A camera board 32 mm square must clip onto a tilting cradle, and this part joins the two. The lens axis is the datum. Four M2 posts behind the board stand at ±14 mm both ways, each held by a screw from the back. The screws' heads, 4 mm across and 1.6 mm high, lie in recesses 4.3 mm wide in the cradle's face. The cradle has one clip above and one below, 14 mm wide, with inner faces 16 mm from the axis; their barbs reach in to 15.2 mm and leave 2.25 mm between barb and cradle. The cradle's face is 37 mm square. Camera and extras weigh about 30 g. The car is used indoors, and 5,000 are built a year.

The piece is flat and lightly loaded: 30 g is 0.3 N. So I have it cut by laser from 2 mm extruded acrylic sheet, which needs no mould and fits the clips with 0.25 mm of play. Extruded sheet keeps to ±10%, or 1.8 to 2.2 mm, which leaves 0.05 to 0.45 mm; cast sheet won't do, since it may be up to 2.6 mm thick and then doesn't go under the barbs.

It is 35 mm square, a little smaller than the cradle's face, with corners of 4 mm radius. Two notches, 14.4 mm wide and 1.65 mm deep, take the clips and, together with the screws' heads in their recesses, stop the plate from sliding sideways. Their floors lie 15.85 mm from the lens axis, so each barb holds 0.65 mm of plate.

Four 2.2 mm holes take the posts' screws. At least 2.2 mm of acrylic remains round each of them, as much as the hole's own diameter, since acrylic cracks from holes too near an edge.

The part in OpenSCAD (millimetres):

```openscad
// Camera plate.

$fn = 96;

m2_clear = 2.2;
clip_w = 14;
clip_z = 16;  // the clips' inner faces, from the lens axis
camera_pitch = 28;
camera_plate_w = 35;
camera_plate_t = 2;
camera_plate_r = 4;
clip_notch = [clip_w + 0.4, camera_plate_w / 2 - clip_z + 0.15];  // width, depth

module camera_plate_outline() {
    difference() {
        offset(r = camera_plate_r)
            square(camera_plate_w - 2 * camera_plate_r, center = true);
        for (y = [-1, 1] * camera_plate_w / 2)  // notches for the clips
            translate([0, y])
                square([clip_notch[0], 2 * clip_notch[1]], center = true);
        for (x = [-1, 1] * camera_pitch / 2, y = [-1, 1] * camera_pitch / 2)
            translate([x, y])
                circle(d = m2_clear);
    }
}

linear_extrude(camera_plate_t)
    camera_plate_outline();
```
